What touches the cheek on one side of a headset is this piece. It lies in an oval recess, 26.4 x 13.4 mm and 0.9 mm deep, in a hard plastic plate whose rim must not reach the skin. The headset presses it on with 0.6 to 0.9 N for hours at a time, on sweaty skin and at 0 to 40 °C. It must feel soft, keep the headset from sliding and stay in place for the product's life; the yearly need is 50,000.

A flat piece of rubber is enough here, because the recess already gives the outline and guards the edge. The pad is cut on a steel-rule die from self-adhesive chloroprene sheet, so it needs neither a mould nor separate glue.

At 1.5 mm thick it stands 0.6 mm above the rim, and the hard plastic stays off the skin. A steel-rule die holds rubber of this size only to about ±0.3 mm, so with just 0.1 mm all round a pad could come out 0.1 mm larger than the recess and buckle or ride up on the rim. The oval of 25.8 x 12.8 mm leaves 0.3 mm all round, and 0.15 mm with the largest pad, so that it can be laid in by hand. Its area is 259 mm², so 0.9 N makes only 3.5 kPa on the cheek. The adhesive covers the whole back. Whether it withstands sweat for years has to be tested. Chloroprene is often cured with thioureas, which can bring on an allergic rash where the rubber lies on sweaty skin for hours, so the sheet is ordered free of them, and also of thiurams and carbamates, which often take their place and can cause the same rash.

The part in CadQuery (millimetres):

```python
"""Cheek pad, of self-adhesive chloroprene sheet free of thioureas, thiurams and carbamates."""

import cadquery as cq

PAD_PLAY = 0.6  # in the recess, on the diameter; the die holds rubber to about ±0.3
PLATE_L = 29
PLATE_W = 16
PLATE_RIM = 1.3
PAD_L, PAD_W, PAD_T = PLATE_L - 2 * PLATE_RIM - PAD_PLAY, PLATE_W - 2 * PLATE_RIM - PAD_PLAY, 1.5

result = cq.Workplane("XY").ellipse(PAD_L / 2, PAD_W / 2).extrude(PAD_T)
```
